This wall closes one side of a drone's electronics bay against spray, and carries a radio aerial.

- The bay is 40 mm high between two flat plates.
- The lower plate is 2 mm thick. It has three slots in line, 2.3 mm wide and 12 mm long between their round ends, at the middle and 75 mm to each side.
- A foam strip, 5 mm wide and 3 mm thick, hangs from the upper plate and should be squeezed by a third.
- Blocks at both ends leave 198.4 mm at the wall's inner face and more outside.
- The aerial has a 1/4-36 bulkhead thread (6.35 mm), at mid-length and 20 mm above the lower plate. It weighs 12 g.
- The upper plate must lift off for service.
- 400 a year.

Nothing here carries flight loads, so a flat 2 mm panel in 6061-T6 will do, laser-cut, deburred and anodised.

It is 38 mm high. That leaves 2 mm under the upper plate, which squeezes the 3 mm foam by the third asked for and lets the plate lift away freely. At 198 mm long it goes between the end blocks with about 0.2 mm at each end, little enough for sealant to bridge.

Three tabs, 12 mm wide and 2 mm deep, drop into the slots and end flush with the lower plate's underside. Their corners are chamfered 0.8 mm so that they find the slots. The tabs place the panel while the sealant along its lower edge sets, so it needs no brackets or screws. One 6.5 mm hole takes the aerial.

CAD program (CadQuery, mm):

```python
"""Side panel."""

import cadquery as cq

LEAD = 0.4
PLATE, GAP = 2, 40
SIDE_LENGTH = 198
TAB = 12
SIDE_TABS = (-75, 0, 75)
SEAL_GAP = 2
AERIAL_HOLE = 6.5


def panel_outline(length, tabs):
    """It stands on the lower plate, with its tabs in the slots, and is bonded along that edge and to the end blocks with sealant.
    y points up; the origin is at the aerial's hole, 20 mm above the lower plate."""
    top, edge = GAP / 2 - SEAL_GAP, -GAP / 2
    tip, lead = edge - PLATE, 2 * LEAD
    points = [(length / 2, edge), (length / 2, top), (-length / 2, top), (-length / 2, edge)]
    for x in tabs:
        left, right = x - TAB / 2, x + TAB / 2
        points += [
            (left, edge),
            (left, tip + lead),
            (left + lead, tip),
            (right - lead, tip),
            (right, tip + lead),
            (right, edge),
        ]
    return cq.Workplane("XY").polyline(points).close()


result = (
    panel_outline(SIDE_LENGTH, SIDE_TABS)
    .extrude(PLATE)
    .faces(">Z")
    .workplane(origin=(0, 0, 0))
    .hole(AERIAL_HOLE)
)
```
